An aluminium block at 230 °C sits inside an instrument cabinet. This part holds the insulation round it.

Datum: centre of the four pedestals' top faces.
- Pedestals: 14 mm diameter, M5 threads, at x ±94, y ±70.5. Ceramic spacers of the same diameter stand over them and carry the block, about 8 kg with its heater.
- Block: 280 by 232 mm, from z 21 to 96. Soft glass mat, 10 mm thick, goes under it and round its sides. A plate closes the top at z 98.
- Hanging down past z 0: probes at (0, 23.5), 11.5 mm over corners, and (-30, 23.5), 9.2 mm; a row of cut-outs and leads from x 10 to 71 at y 45, up to 18.5 mm wide. They leave upward with the block, wired.
- A frame with a 311 by 262 mm opening moves round it and shakes 2 mm each way along x.
- Needed: 400 a year.

Block plus mat needs 300 by 252 mm inside. With 1 mm sheet the tray is 302 by 254 mm outside, which leaves 2.5 mm to the shaking frame along x and 4 mm along y. Thicker sheet would only eat that gap, because the block's weight goes straight from spacer to pedestal and merely squeezes the floor.

304 keeps its strength at this heat and conducts poorly for a metal. The blank is laser-cut and its four walls folded up to 96 mm, level with the block's top. The long walls cover the ends of the short ones, so the corners need no welding to hold soft mat.

The floor has four 5.5 mm screw holes, 16 and 14 mm holes for the probes, and one slot of 70 by 24 mm. The slot passes the whole row of cut-outs, so the block lifts out with them still wired.

The model, in CadQuery:

```python
"""Tray."""

import cadquery as cq

SIDES = (-1, 1)
CLEAR = {3: 3.4, 4: 4.5, 5: 5.5}


def corners(x, y):
    return [(i * x, j * y) for i in SIDES for j in SIDES]


TUBE_PITCH = 47
BLOCK_L = 280
BLOCK_W = 232
FELT_T = 10
TRAY_T = 1
TRAY_H = 96
TRAY_L, TRAY_W = BLOCK_L + 2 * (FELT_T + TRAY_T), BLOCK_W + 2 * (FELT_T + TRAY_T)
PEDESTALS = corners(2 * TUBE_PITCH, 1.5 * TUBE_PITCH)
PROBE_AT, HEATER_PROBE_AT, CUT_OUT_Y = (0, TUBE_PITCH / 2), (-30, TUBE_PITCH / 2), 45
TRAY_WAYS, TRAY_SLOT_AT, TRAY_SLOT = [(PROBE_AT, 16), (HEATER_PROBE_AT, 14)], (43, CUT_OUT_Y), (70, 24)  # the block lifts out with its cut-outs wired


def slab(xs, ys, zs):
    size = [abs(b - a) for a, b in (xs, ys, zs)]
    return cq.Workplane("XY").box(*size).translate(tuple(sum(span) / 2 for span in (xs, ys, zs)))


def channel(length, width, height, thickness):
    """Sheet bent up along both long sides, which run along x; the inside radius is one thickness."""
    inside = (
        cq.Workplane("XY", origin=(0, 0, thickness))
        .box(length, width - 2 * thickness, height - thickness, centered=(True, True, False))
        .edges("|X and <Z")
        .fillet(thickness)
    )
    return (
        cq.Workplane("XY")
        .box(length, width, height, centered=(True, True, False))
        .edges("|X and <Z")
        .fillet(2 * thickness)
        .cut(inside)
    )


def open_box(length, width, height, thickness):
    """A tray with four walls folded up at an inside radius of one thickness; the long walls cover the ends of the short ones."""
    t = thickness
    flat_x, flat_y = length / 2 - 2 * t, width / 2 - 2 * t
    body = channel(2 * flat_x, width, height, t).union(
        channel(2 * flat_y, length, height, t).rotate((0, 0, 0), (0, 0, 1), 90)
    )
    for s in SIDES:
        body = body.union(slab((-length / 2, length / 2), (s * (width / 2 - t), s * width / 2), (3 * t, height)))
        body = body.union(slab((s * (length / 2 - t), s * length / 2), (-width / 2 + t + 0.2, width / 2 - t - 0.2), (3 * t, height)))
    return body


def make_tray():
    floor = cq.Workplane("XY", origin=(0, 0, TRAY_T))
    tray = (
        open_box(TRAY_L, TRAY_W, TRAY_H, TRAY_T)
        .copyWorkplane(floor)
        .pushPoints(PEDESTALS)
        .hole(CLEAR[5])
    )
    for at, d in TRAY_WAYS:
        tray = tray.copyWorkplane(floor).pushPoints([at]).hole(d)
    return tray.copyWorkplane(floor).pushPoints([TRAY_SLOT_AT]).slot2D(*TRAY_SLOT).cutBlind(-TRAY_T)


result = make_tray()
```
